This output of a steering servo carries 0.81 N m at stall from a 12-tooth pinion (module 0.3, shift +0.3, 6.75 mm away, z = -0.25 to 2.75) to a 25-tooth, 5.9 mm horn spline with an M2.5 screw, which starts at z = 6.2 and needs 3.5 mm of length. It runs in a 6×10×2.5 mm bearing from z = 3 and a 3×7×3 mm one from z = -8.5, and turns a sensor whose D-bore, for a 2.5 mm shaft 2 mm over its pinion-side flat at mid-travel, spans z = -12.25 to -9. Travel ends 90° each way on two posts, 3.65 mm or more from the axis and z = -5.2 to -2.4, whose faces lie 75° either side of the pinion; there a floor lies at z = -5.2 and a wall at radius 4.85, and a 9.68 mm wheel turns on the pinion's axis. Yearly need: 10,000.

At a pitch radius of 4.95 mm, 0.81 N m is 164 N on the teeth, so this has to be hard steel. Gear, shaft, spline and stop are one piece of 420 stainless, metal injection moulded, tapped, hardened and then ground at the bearing seats and the sensor's flat. One piece leaves no joint to slip between teeth and horn.

The wheel has 33 teeth over a 2.7 mm face. A 6 mm journal takes the torque up to the spline. Below, a 3.4 mm stem passes the neighbouring wheel, and its shoulder rests on the lower bearing's inner ring.

The stop lug is a rib on the stem, 30° wide, reaching a radius of 4.7 mm and ending 0.15 mm above the floor. It points away from the pinion and runs up through teeth that never mesh within the travel, and they back it. A ring 1.6 mm deep is cored out under the wheel, to even the section for sintering.

The part in FreeCAD (millimetres):

```python
"""Output gear. Gear, shaft and spline in one piece; z = 0 is the wheel's underside.
Constants named _Z are heights over the servo's underside, 22 mm lower; up() converts them."""

import math
import FreeCAD as App
import Part
from FreeCAD import Vector

DRAFT = 0.6  # degrees
LEAN = math.tan(math.radians(DRAFT))
LIP_BORE_R = 4.85
DECK_Z = 16.8
GEAR_ROOM = 0.15  # round the tips of a wheel, and between gears that pass over each other at the worst of their end play
END_PLAY, GREASE = 0.1, 0.05  # over the topmost gear of a stack, and under each gear
JOURNAL_PLAY = 0.005
EDGE, LEAD_IN = 0.1, 0.3
COARSE = 0.3
SHIFT, ROOT_FILLET = 0.3, 0.38  # in modules; the pinions gain the shift that the wheels lose, so the centres are standard
SLOW_BACKLASH = 0.02
OUTPUT_N = 33
THIRD_FACE = 1.55
OUTPUT_FACE = 2.7
FIRST_L = 3.1
WEB_R = 2.8
WEB_W = 1.2
OUTPUT_DISH = 1.6
BUSH_FLANGE_T = 0.2
FIRST_Z = DECK_Z + BUSH_FLANGE_T + GREASE
THIRD_Z = FIRST_Z + FIRST_L + GREASE
OUTPUT_Z = THIRD_Z + THIRD_FACE + END_PLAY + GEAR_ROOM
SPLINE_N, SPLINE_D, SPLINE_MODULE, SPLINE_ANGLE, SPLINE_L, SPLINE_Z, SPLINE_CHAMFER = 25, 5.9, 0.225, 30, 3.5, 31.7, 0.3
HORN_THREAD, HORN_PITCH, HORN_THREAD_L, HORN_DRILL_L, HORN_MOUTH = 2.5, 0.45, 5, 6, 2.9
UPPER_BEARING, UPPER_BEARING_Z = (6, 10, 2.5), 25
LOWER_BEARING, LOWER_BEARING_Z = (3, 7, 3), 13.5
RELIEF = 0.15
COLLAR_D, STEM_D = 6.8, 3.4  # shoulders for the two inner rings; the stem passes down beside the wheels on the pinion's axis
JOURNAL_D, LOWER_JOURNAL_D = UPPER_BEARING[0] - JOURNAL_PLAY, LOWER_BEARING[0] - JOURNAL_PLAY
STEM_Z = LOWER_BEARING_Z + LOWER_BEARING[2]
DRIVE_D, DRIVE_FLAT, DRIVE_Z = 2.5, 0.75, 10.2  # the D-shaped end that turns the potentiometer; its flat is measured from the axis
STOP_LUG_ANGLE = 30
STOP_LUG_R, STOP_LUG_H = LIP_BORE_R - GEAR_ROOM, OUTPUT_Z - DECK_Z - GEAR_ROOM  # the lug swings inside the wall, just over the floor


def polar(r, degrees):
    return Vector(r * math.cos(math.radians(degrees)), r * math.sin(math.radians(degrees)), 0)


def face(paths):
    """Face inside a closed run of lines (two points each) and arcs (three points each)."""
    curves = [Part.Arc(*path) if len(path) == 3 else Part.LineSegment(*path) for path in paths]
    return Part.Face(Part.Wire([curve.toShape() for curve in curves]))


def turned(*points):
    """Solid of revolution about z from the (radius, height) corners of its section."""
    corners = [Vector(r, 0, z) for r, z in points]
    section = Part.Face(Part.makePolygon(corners + corners[:1]))
    return section.revolve(Vector(0, 0, 0), Vector(0, 0, 1), 360)


def tip_d(module, teeth, shift):
    return module * (teeth + 2 + 2 * shift)


def gear_outline(module, teeth, shift, backlash, root_fillet=ROOT_FILLET, pressure=20, outside=None):
    """Involute teeth 2.25 modules deep with filleted roots, the first one on +x. Each gear gives up half of its mesh's backlash."""
    angle, pitch_r, fillet_r = math.radians(pressure), module * teeth / 2, module * root_fillet
    base_r, root_r = pitch_r * math.cos(angle), pitch_r - module * (1.25 - shift)
    tip_r, foot_r = (outside or tip_d(module, teeth, shift)) / 2, math.sqrt(root_r * (root_r + 2 * fillet_r))
    involute = lambda a: math.tan(a) - a
    at_base = (math.pi / 2 + 2 * shift * math.tan(angle) - backlash / 2 / module) / teeth + involute(angle)
    half = lambda r: math.degrees(at_base - involute(math.acos(min(base_r / r, 1))))
    start_r, step = max(base_r, foot_r), 360 / teeth
    at_root = half(foot_r) + math.degrees(math.asin(fillet_r / (root_r + fillet_r)))

    def flank(mid, side):
        """One side of a tooth, from root to tip."""
        on_flank = lambda r: polar(r, mid + side * half(r))
        paths = []
        if fillet_r:
            foot, root = on_flank(foot_r), polar(root_r, mid + side * at_root)
            centre = polar(root_r + fillet_r, mid + side * at_root)
            outward = (foot - centre) + (root - centre)
            paths.append([root, centre + outward * (fillet_r / outward.Length), foot])
        if start_r > foot_r:
            paths.append([on_flank(foot_r), on_flank(start_r)])
        paths.append([on_flank(r) for r in (start_r, (start_r + tip_r) / 2, tip_r)])
        return paths

    outline = []
    for mid in (k * step for k in range(teeth)):
        outline += flank(mid, -1)
        outline.append([polar(tip_r, mid + side * half(tip_r)) for side in (-1, 0, 1)])
        outline += [path[::-1] for path in reversed(flank(mid, 1))]
        outline.append([polar(root_r, mid + a) for a in (at_root, step / 2, step - at_root)])
    return face(outline)


def sector(inner_r, outer_r, start, end):
    """Part of a ring, between two angles."""
    inner, outer = [[polar(r, a) for a in (start, (start + end) / 2, end)] for r in (inner_r, outer_r)]
    return face([inner, [inner[2], outer[2]], outer[::-1], [outer[0], inner[0]]])


def dish(depth):
    """Cores a ring out of the underside of a wheel that stands on z = 0."""
    inner, outer, taper = WEB_R - WEB_W / 2, WEB_R + WEB_W / 2, depth / math.tan(math.radians(85))
    return turned((inner, 0), (outer, 0), (outer - taper, depth), (inner + taper, depth))


def drive_section(diameter, flat):
    """The D of the lower end, which turns the sensor."""
    r = diameter / 2
    corner = math.degrees(math.acos(flat / r))
    start, end = polar(r, corner), polar(r, -corner)
    return face([[start, Vector(-r, 0, 0), end], [end, start]])


up = lambda z: z - OUTPUT_Z
top, spline_from, collar, stem_end, drive_from = up(SPLINE_Z), up(SPLINE_Z - SPLINE_L), up(UPPER_BEARING_Z - RELIEF), up(STEM_Z), up(LOWER_BEARING_Z - LEAD_IN)

spline = gear_outline(SPLINE_MODULE, SPLINE_N, 0, 0, 0, SPLINE_ANGLE, SPLINE_D).extrude(Vector(0, 0, SPLINE_L))
spline = spline.translated(Vector(0, 0, spline_from))
spline = spline.cut(turned((JOURNAL_D / 2, top), (SPLINE_D / 2 - SPLINE_CHAMFER, top),
                           (JOURNAL_D / 2, top - SPLINE_CHAMFER - (JOURNAL_D - SPLINE_D) / 2)))
# The spline's gaps run out just over the upper journal
run_out = Part.makeCone(SPLINE_D / 2 - GREASE, SPLINE_D / 2 - 2 * SPLINE_CHAMFER, 2 * SPLINE_CHAMFER, Vector(0, 0, spline_from))
gear = spline.fuse(run_out).removeSplitter()

# Lower journal, stem, collar and upper journal; the flatted end for the sensor
shaft = turned((0, drive_from), (LOWER_JOURNAL_D / 2 - 2 * EDGE, drive_from), (LOWER_JOURNAL_D / 2, drive_from + LEAD_IN), (LOWER_JOURNAL_D / 2, stem_end),
               (STEM_D / 2, stem_end), (STEM_D / 2 - LEAN * stem_end, -RELIEF), (STEM_D / 2 + LEAD_IN, 0), (COLLAR_D / 2, 0), (COLLAR_D / 2, collar),
               (JOURNAL_D / 2, collar), (JOURNAL_D / 2, spline_from - LEAD_IN), (SPLINE_D / 2, spline_from), (0, spline_from))
gear = gear.fuse(shaft).removeSplitter()
drive_end = up(DRIVE_Z)
drive = drive_section(DRIVE_D, DRIVE_FLAT).extrude(Vector(0, 0, drive_from - drive_end))
drive = drive.translated(Vector(0, 0, drive_end))
drive = drive.makeChamfer(LEAD_IN, [e for e in drive.Edges if e.CenterOfMass.z < drive_end + EDGE])
gear = gear.fuse(drive).removeSplitter()

wheel = gear_outline(COARSE, OUTPUT_N, -SHIFT, SLOW_BACKLASH).extrude(Vector(0, 0, OUTPUT_FACE))
gear = gear.fuse(wheel).removeSplitter().cut(dish(OUTPUT_DISH))

# Stop lug, a rib on the stem, backed by the teeth that never mesh
lug = sector(STEM_D / 2 - EDGE, STOP_LUG_R, 180 - STOP_LUG_ANGLE / 2, 180 + STOP_LUG_ANGLE / 2)
lug = lug.extrude(Vector(0, 0, STOP_LUG_H + OUTPUT_FACE)).translated(Vector(0, 0, -STOP_LUG_H))
gear = gear.fuse(lug).removeSplitter()

drill_r = (HORN_THREAD - HORN_PITCH) / 2
horn_hole = turned((0, top - HORN_DRILL_L), (drill_r, top - HORN_DRILL_L), (drill_r, top - HORN_THREAD_L), (HORN_THREAD / 2, top - HORN_THREAD_L),
                   (HORN_THREAD / 2, top - (HORN_MOUTH - HORN_THREAD) / 2), (HORN_MOUTH / 2, top), (0, top))

result = gear.cut(horn_hole)
Part.show(result)
```
